- Carries a cable harness of up to 2 kg across a robot's lift drive, clear of turning shafts.
- Datum: the top of the lift's base plate, and the robot's centre.
- Two M5 threads in the plate, 634 mm apart, are the only fixing points: one ahead of the centre and one equally far behind it, both 120 mm to its left.
- Two shafts cross below, 230 mm ahead of the centre and 230 mm behind it. Their axes are 40 mm up, and their couplings 34 mm across.
- A cover plate lies 91 mm up, and the harness needs 25 mm below it.
- Cables must be tied down at least every 150 mm.
- Inside the body: dry, some dust, steady vibration.
- 150 a year.

The couplings reach 40 + 17 = 57 mm, and the harness needs everything above 66 mm, so the bridge has a narrow band to lie in. Its top is at 63 mm and its underside at 60, which leaves 3 mm over the couplings and 28 mm for the cables.

It is one strip of 3 mm galvanised steel, 50 mm wide, laser-cut and bent into two legs with outward feet. Four bends make it, and it needs no paint. The feet reach the threads with 5.5 mm holes.

Treated as simply supported, with 2 kg of cable and its own 7 N, it sags about 1.2 mm above the couplings, since these run only 70 mm from the legs. The stiff corners reduce that further.

Twelve 10 × 4 mm slots in two rows, 110 mm apart, take cable ties, so the harness can be tied along either edge.

The model, in build123d:

```python
"""Cable bridge. Carries the harness over the lift's cross shafts; its slots take cable ties.
The origin lies on top of the base plate, midway between the two threads: 120 mm left of the robot's centre. x runs forward."""

import math
from build123d import *

SEAM = 0.5
BRACKET_T = 3
BRIDGE_X, BRIDGE_Y, BRIDGE_W, BRIDGE_H = 300, 120, 50, 63
BRIDGE_SCREWS = [(s * (BRIDGE_X + 17), BRIDGE_Y) for s in (-1, 1)]
CLEAR = {3: 3.4, 4: 4.5, 5: 5.5, 6: 6.6, 8: 9, 10: 11}
UP, DOWN = (0, 0, 1), (0, 0, -1)
HANG = (Align.CENTER, Align.CENTER, Align.MAX)


def at(point, z=UP, x=None):
    """A place at a point, with its z along a direction."""
    return Location(Plane(point, x_dir=x, z_dir=z))


def flat(points, z=0, way=UP):
    return [at((x, y, z), way) for x, y in points]


def holes(places, d, depth):
    """Holes from each place along its -z."""
    with Locations(*places):
        Cylinder(d / 2, depth, align=HANG, mode=Mode.SUBTRACT)


def normal_of(face):
    return sum((a.cross(b) for a, b in zip(face, face[1:] + face[:1])), Vector()).normalized()


def shared(edge, other):
    """Whether two edges lie on one line and overlap."""
    (a, b), way = edge, (edge[1] - edge[0]).normalized()
    low, high = sorted((p - a).dot(way) for p in other)
    return all((p - a).cross(way).length < 0.01 for p in other) and min(high, (b - a).length) - max(low, 0) > 1


def bent(t, inward, faces, beside=(), seam=SEAM):
    """Sheet metal from the faces of one of its sides. The metal lies toward `inward` of the first face; each further
    face is a flange, bent about its first edge at an inside radius of t. Other edges that meet, also those of the
    faces `beside` it, are set back to a seam."""
    faces = [[Vector(p) for p in face] for face in faces]
    rim = lambda face: list(zip(face, face[1:] + face[:1]))
    if normal_of(faces[0]).dot(Vector(inward)) > 0:
        faces[0].reverse()
    back, folds, solids = {}, [], []
    for k in range(1, len(faces)):
        a, b = faces[k][:2]
        j, i, (p, q) = next((j, i, e) for j in range(k) for i, e in enumerate(rim(faces[j])) if shared(e, (a, b)))
        if (b - a).dot(q - p) > 0:
            faces[k] = [b, a, *faces[k][:1:-1]]
        n, m, way = normal_of(faces[j]), normal_of(faces[k]), (q - p).normalized()
        angle = math.atan2(n.cross(m).dot(way), n.dot(m))
        back[j, i] = back[k, 0] = (2 * t if angle > 0 else t) * math.tan(abs(angle) / 2)
        folds.append((j, i, k, n, way, angle))
    others, sides = faces + [[Vector(p) for p in face] for face in beside], {}
    for k, face in enumerate(faces):
        n, lines = normal_of(face), []
        for i, edge in enumerate(rim(face)):
            way = (edge[1] - edge[0]).normalized()
            for other in others:
                if (k, i) not in back and other is not face and any(shared(edge, e) for e in rim(other)):
                    reach = sum(other, Vector()) / len(other) - edge[0]
                    turn = math.atan2(-reach.dot(n), -reach.dot(n.cross(way)))
                    back[k, i] = t * math.tan(max(turn, 0) / 2) + seam / 2
            lines.append((edge[0] + n.cross(way) * back.get((k, i), 0), way))
        corners = [p + u * ((q - p).cross(v).dot(n) / u.cross(v).dot(n)) for (p, u), (q, v) in zip(lines[-1:] + lines, lines)]
        sides.update({(k, i): edge for i, edge in enumerate(rim(corners))})
        solids.append(Solid.extrude(Face(Wire.make_polygon(corners)), -n * t))
    for j, i, k, n, way, angle in folds:
        (p, q), (b, a) = sides[j, i], sides[k, 0]
        low, high = max(0, (a - p).dot(way)), min((q - p).length, (b - p).dot(way))
        p, q = p + way * low, p + way * high
        strip = Face(Wire.make_polygon([p, q, q - n * t, p - n * t]))
        solids.append(Solid.revolve(strip, abs(math.degrees(angle)), Axis(p - n * (2 * t if angle > 0 else -t), way * math.copysign(1, angle))))
    return solids[0].fuse(*solids[1:], tol=1e-4).clean()


def flanges(path, y0, y1):
    """The faces of a bent section: its path in x and z, from y0 to y1."""
    return [[(a[0], y0, a[1]), (a[0], y1, a[1]), (b[0], y1, b[1]), (b[0], y0, b[1])] for a, b in zip(path, path[1:])]


def quarter(faces, sx, sy):
    return [[(sx * x, sy * y, z) for x, y, z in face] for face in faces]


half = [(BRIDGE_X, BRIDGE_H), (BRIDGE_X, BRACKET_T), (BRIDGE_X + 28, BRACKET_T)]
top, *leg = flanges([(-BRIDGE_X, BRIDGE_H), *half], -BRIDGE_W / 2, BRIDGE_W / 2)
with BuildPart() as p:
    add(bent(BRACKET_T, DOWN, [top, *leg, *quarter(leg, -1, 1)]))
    with BuildSketch(Plane.XY.offset(BRIDGE_H)):
        with GridLocations(110, BRIDGE_W - 16, 6, 2):
            SlotOverall(10, 4)
    extrude(amount=-BRACKET_T, mode=Mode.SUBTRACT)
    holes(flat([(x, 0) for x, _ in BRIDGE_SCREWS], BRACKET_T), CLEAR[5], BRACKET_T)

result = p.part
```
